- Holds a removable front plate in a rover's head, from inside.
- The plate sits in a frame 52 wide outside and 43 inside. The frame's back face is 1.5 behind the plate's back.
- The plate has a pilot for a 2.2 x 9.5 thread-cutting screw on the centreline, 5.9 deep, 3.2 above the frame's lower inner edge.
- The plate is 46 wide and 39.5 high, with its lower edge 3 below that screw. Ledges of the frame stand behind its two sides; only the screw keeps it from coming forward.
- A camera board begins 8.5 above that screw.
- Someone may pull the plate with 5 N.
- One per head, ten heads a year; dry, up to 35 °C.

One screw is enough if it pulls a bar against both sides of the frame. The bar is 53 mm long and 7 wide, so it spans the 43 mm gap, covers both frame sides and ends 5 mm below the camera board.

The frame stands 1.5 mm behind the plate. A bar drawn across that gap would bend, so a boss 6.4 mm across and 1.5 high fills it, and the screw clamps boss and plate together.

A 5 N pull in line with the screw makes 5 x 43 / 4 = 54 N mm. Beside the boss the full 7 x 4 mm section has about 18.7 mm³, so the stress is under 3 MPa. A pull at the plate's upper edge is far worse. The plate tips about its lower edge, 39.5 mm from the pull, and the bar's upper edge holds it back only 6.5 mm from there. The bar then takes 5 x 39.5 / 6.5 = 30.4 N, which makes 327 N mm and about 18 MPa. PLA breaks at about 50 MPa, so a 2.6 mm bar, at about 41 MPa, would have almost no margin. That is why the bar is 4 mm thick, though the plate's top still gives about 3 mm under such a pull. Bar and boss are 5.5 mm thick together, so the bore for the screw is cut 6 mm deep. The bar prints flat in PLA, so the layers run along it. The screw passes 5.5 mm of latch and keeps 4 mm of thread in the plate.

The part in build123d (millimetres):

```python
"""Mouth latch. A bar across the back of the mouth's frame; take out its screw and the mouth comes out at the front.
The mouth is the head's front plate. The origin is on the screw's axis at the frame's back face; y points up in the head, z toward its back."""

from build123d import *

SMALL_CLEAR = 2.6
MOUTH_W = 46
MOUTH_Z = (0.5, 7.5)
LEDGE_Z = 9
LATCH_T = 4
DOWN = (0, 0, -1)
BASE = (Align.CENTER, Align.CENTER, Align.MIN)
CUT = Mode.SUBTRACT


def rod(places, way, d, length, mode=Mode.ADD):
    with Locations(*[Plane(p, z_dir=way) for p in places]):
        Cylinder(d / 2, length, align=BASE, mode=mode)


def bore(places, way, d, depth, lead_in=0.0):
    rod(places, way, d, depth, CUT)
    if lead_in:
        with Locations(*[Plane(p, z_dir=way) for p in places]):
            Cone(d / 2 + lead_in, d / 2, lead_in, align=BASE, mode=CUT)


with BuildPart() as p:
    with BuildSketch():
        SlotOverall(MOUTH_W + 7, 7)
    extrude(amount=LATCH_T)
    rod([(0, 0, 0)], DOWN, 6.4, LEDGE_Z - MOUTH_Z[1])
    bore([(0, 0, LATCH_T)], DOWN, SMALL_CLEAR, 6)

result = p.part
```
